Under the acetal core of a child's prosthetic foot, an M8 screw pulls upward with 12.5 kN through an 18 mm washer, and this part must spread that force so that the acetal sees no more than 15 MPa. From the screw's middle position, the core's underside is flat for about 22 mm forward and 22 mm back, is 34 mm wide at the screw and 30 mm at the back of the flat, and has rounded edges and a slot of 23.3 × 8.8 mm in it; the screw must be able to shift 6 mm each way along that slot, and the foot's sole lies 23 mm below the core, with the washer and an 8 mm screw head to fit in between. Soft foam is moulded round the part and has to hold it, leaving a 32 × 20 mm access hole beneath that lets in rain and sweat; the yearly need is 2,000.

At 15 MPa, 12.5 kN needs at least 833 mm² of acetal. A plate of 44 × 30 mm with R8 corners, as long as the core's flat is now, would bear on about 1,070 mm² outside the core's slot, at 12 MPa with the screw in the middle. With the screw 6 mm off, the nearer end presses harder: that bearing face has a second moment of area of 183,000 mm⁴, so it would be 11.7 + 12,500 × 6 × 22 / 183,000 = 21 MPa, which misses the 15 MPa by 6. The plate is therefore 56 × 30 mm, with the same corners. It bears on about 1,440 mm², at 8.7 MPa with the screw in the middle and at 8.7 + 12,500 × 6 × 28 / 394,000 = 14 MPa with the screw 6 mm off.

This holds only with acetal above the whole plate. I ask the core's designer to lengthen the flat from 22 to 28 mm both forward and back, to keep it 30 mm wide as far as the plate's round corners, and to stand ribs above its ends, which now carry load. Core and plate then reach 6 mm farther over the heel's foam, so the core's designer also has to check that the heel still gives enough.

The plate also overlaps the access hole by at least 5 mm all round, so the foam closes under its rim and holds it.

Thickness comes from bending. Half the force acts about 11 mm outside the washer's bearing, on a section 21.4 mm wide beside the slot. At 6 mm thick that is 6,250 × 11 / 128 = 540 MPa, and about 480 with the screw 6 mm off centre, as the nearer end is shorter. Soft stainless steel would bend for good, so I take grade 420 and harden it, and then it bears this. Plate, washer and head use 15.4 of the 23 mm.

The slot is 20.6 × 8.6 mm, which gives the 8 mm screw 6.3 mm each way. A flat outline suits laser cutting without a tool. Tumbling takes off edges that would cut the foam, and passivating helps against rust.

The part in CadQuery (millimetres):

```python
"""Seat plate.

The screw's middle position is at x = y = 0, with the toes toward -x. Heights count from under the ball of the foot:
the core's underside is at z = 33, and the sole below it at z = 10.
"""

import cadquery as cq

TOP = 76  # the flat ankle face
STUD_PITCH = 6
SEAT = TOP - 43  # the core's flat underside
SEAT_L, SEAT_W, SEAT_T, SEAT_R, SEAT_SLOT_W = 56, 30, 6, 8, 8.6  # length, width, thickness, corner radius, slot width
SHIFT = 2 * STUD_PITCH  # the screw can shift by half of this each way


def seat_blank():
    """The seat plate as the foam meets it: without its slot."""
    return (
        cq.Workplane("XY", origin=(0, 0, SEAT))
        .rect(SEAT_L, SEAT_W)
        .extrude(-SEAT_T)
        .edges("|Z")
        .fillet(SEAT_R)
    )


slot = cq.Workplane("XY", origin=(0, 0, SEAT)).slot2D(SHIFT + SEAT_SLOT_W, SEAT_SLOT_W).extrude(-SEAT_T)

result = seat_blank().cut(slot)
```
